If the forks catch on a rack while lowering, their two lift chains go slack and can climb off the sheaves. We want something over the sheaves that makes this impossible, for chains and hoses alike.

Datum is the sheaves' axle, on the ram's head. A steel block, 60 mm deep and 74 mm wide, sits in the middle; its top is 79 mm above the axle and takes M8 screws. On each side follow a chain sheave, centred 56 mm out, and a hose sheave that ends 109 mm out. The sheaves' flanges have a radius of 68 mm. The chains' tread is at 58 mm and their outside at 76. One hose sheave carries two 11 mm hoses, with their outside at 72.5 mm; the other carries an 8 mm and a 5 mm cable, which reach 71 mm at most. The fork carriage passes 136 mm out on both sides.

Allow 1 kN upwards from a whipping chain. 200 a year.

The block's top is already at the right height, so a straight bar across it holds the chains: S235 flat, 40 x 15 mm, sawn to 219 mm and milled down to 8 mm between the hose sheaves, with two 9 mm holes 40 mm apart for M8 screws.

Its milled underside lies 79 mm above the axle, 3 mm over the chains. To leave its sheave, a chain would have to rise 10 mm from its tread to the flange's edge, and it can't. In normal running nothing touches.

The hoses need more. A plain 8 mm bar leaves 11 mm over their sheaves' flanges, just a hose's thickness, and the cables slip through easily. So over the hose sheaves the bar keeps its full 15 mm, and its ends reach 7 mm further down. That leaves 4 mm over the flanges, too little for a hose or even the 5 mm cable to get out. The hoses themselves stand 4.5 mm over the flanges, so a slot 12 mm wide and 2 mm deep runs over each of their grooves, 84 and 100 mm out. It clears the hoses by 1.5 mm and the cables by 3, and still nothing touches in normal running. Both ends are alike, so the bar fits either way round. Upside down it would screw on too, but leave the hoses free, so the fitter checks that its ends point down. All edges are broken after milling, so that they don't cut a slack hose; the model below still shows them sharp.

The bar reaches 109.5 mm out on each side, just over the whole of the hose sheaves, and stays 26 mm clear of the passing carriage. A chain's 1 kN pulls the bar up, away from the block's edge, so it bends at the screw, 36 mm further in. Across the hole there that gives 109 MPa, under half of what S235 bears before it yields. With two screws out, the fitter has the chains and hoses open from above.

The part in FreeCAD (millimetres):

```python
"""Chain keeper. Lies on the block on the ram's head, over the chains and hoses. z = 0 is the block's top, 79 above the sheaves' axle; y runs along the axle."""

import FreeCAD as App
import Part
from FreeCAD import Vector

Z = Vector(0, 0, 1)
CLEAR = {3: 3.4, 4: 4.5, 5: 5.5, 6: 6.6, 8: 9, 10: 11, 12: 13.5, 16: 17.5}
SHEAVE_W = 36
HOSE_SHEAVE_W = 34
KEEPER_T = 8
KEEPER_SCREWS = (-20, 20)
KEEPER_DROP, HOSE_ROOM = 7, 2  # its ends reach so far down over the hose sheaves, and are slotted so deep over each hose
HOSE_D = 11
HOSE_GROOVES = [(9, HOSE_D), (25, HOSE_D)]  # from the hose sheave's inner face
FREE_CHAIN_Y = 56


def about(middle, size):
    return middle - size / 2, middle + size / 2


def block(xs, ys, zs):
    return Part.makeBox(
        abs(xs[1] - xs[0]), abs(ys[1] - ys[0]), abs(zs[1] - zs[0]),
        Vector(min(xs), min(ys), min(zs)),
    )


FREE_HOSE_Y = FREE_CHAIN_Y + SHEAVE_W / 2 + 1
AXLE_HALF = FREE_HOSE_Y + HOSE_SHEAVE_W + 0.5

part = block(about(0, 40), about(0, 2 * AXLE_HALF), (0, KEEPER_T))
for s in (-1, 1):  # both ends alike, so that it fits either way round
    part = part.fuse(block(about(0, 40), (s * FREE_HOSE_Y, s * AXLE_HALF), (-KEEPER_DROP, 0)))
    for y, d in HOSE_GROOVES:
        part = part.cut(block(about(0, 40), about(s * (FREE_HOSE_Y + y), d + 1), (-KEEPER_DROP, HOSE_ROOM - KEEPER_DROP)))
for y in KEEPER_SCREWS:
    part = part.cut(Part.makeCylinder(CLEAR[8] / 2, KEEPER_T, Vector(0, y, 0), Z))

result = part.removeSplitter()
Part.show(result)
```
